What holds up the head of our restaurant robot? That is this part. It stands upright on the flat top of a 40 mm wide steel shoulder bar, and all heights here count from that top.

The head's frame has a socket of 25.4 mm bore whose end rests 217 mm up. A collar with a 25.6 mm bore slides over first. An M4 screw enters the collar from the front at 130 mm, and another enters the head from the rear at 206 mm; both need a thread here. A 4 mm cable with its plug passes from an 18 mm hole in the bar up into the head, and wants at least 15 mm of clear width.

Someone may push the head with 70 N, 342 mm above the bar, from any side. Indoors, 150 a year.

The push bends the part most at its foot: 70 N x 0.342 m = 24 N m. A round steel tube takes that from any side and lets the cable through its middle.

The two bores ask for 25 mm outside. With a 4 mm wall the passage is 17 mm, more than the 15 mm asked, and the section modulus is 1,206 mm³, so the stress is 20 MPa, low for S235. A 2 mm wall would also be strong enough, but it would hold fewer than three turns of an M4 thread. The 4 mm wall holds more than five, so the screws need no nuts inside, where nobody could reach them.

The tube is sawn to 217 mm, so its upper end carries the head at the right height. Each thread goes through one wall only, the lower to the front and the upper to the rear. The square-cut foot is welded to the bar and coated with it.

CAD program (CadQuery, mm):

```python
"""Neck tube."""

import cadquery as cq

ARM_TOP = 1108
MAST = 40
TUBE_D = 25
NECK_TUBE_WALL = 4
ARM_LUG_T = 10
SHOULDER_Z = ARM_TOP + ARM_LUG_T
NECK_FOOT = SHOULDER_Z + MAST
NECK_TOP = 1375
COLLAR_SCREW_Z = 1288
HEAD_SCREW_Z = 1364


def sleeve(outside, inside, length):
    return cq.Workplane("XY").circle(outside / 2).circle(inside / 2).extrude(length)


front_hole = (
    cq.Workplane("XZ", origin=(0, 0, COLLAR_SCREW_Z - NECK_FOOT))
    .circle(4 / 2)
    .extrude(TUBE_D)
)
rear_hole = (
    cq.Workplane("XZ", origin=(0, 0, HEAD_SCREW_Z - NECK_FOOT))
    .circle(4 / 2)
    .extrude(-TUBE_D)
)

tube = (
    sleeve(TUBE_D, TUBE_D - 2 * NECK_TUBE_WALL, NECK_TOP - NECK_FOOT)
    .cut(front_hole)
    .cut(rear_hole)
)

result = tube
```
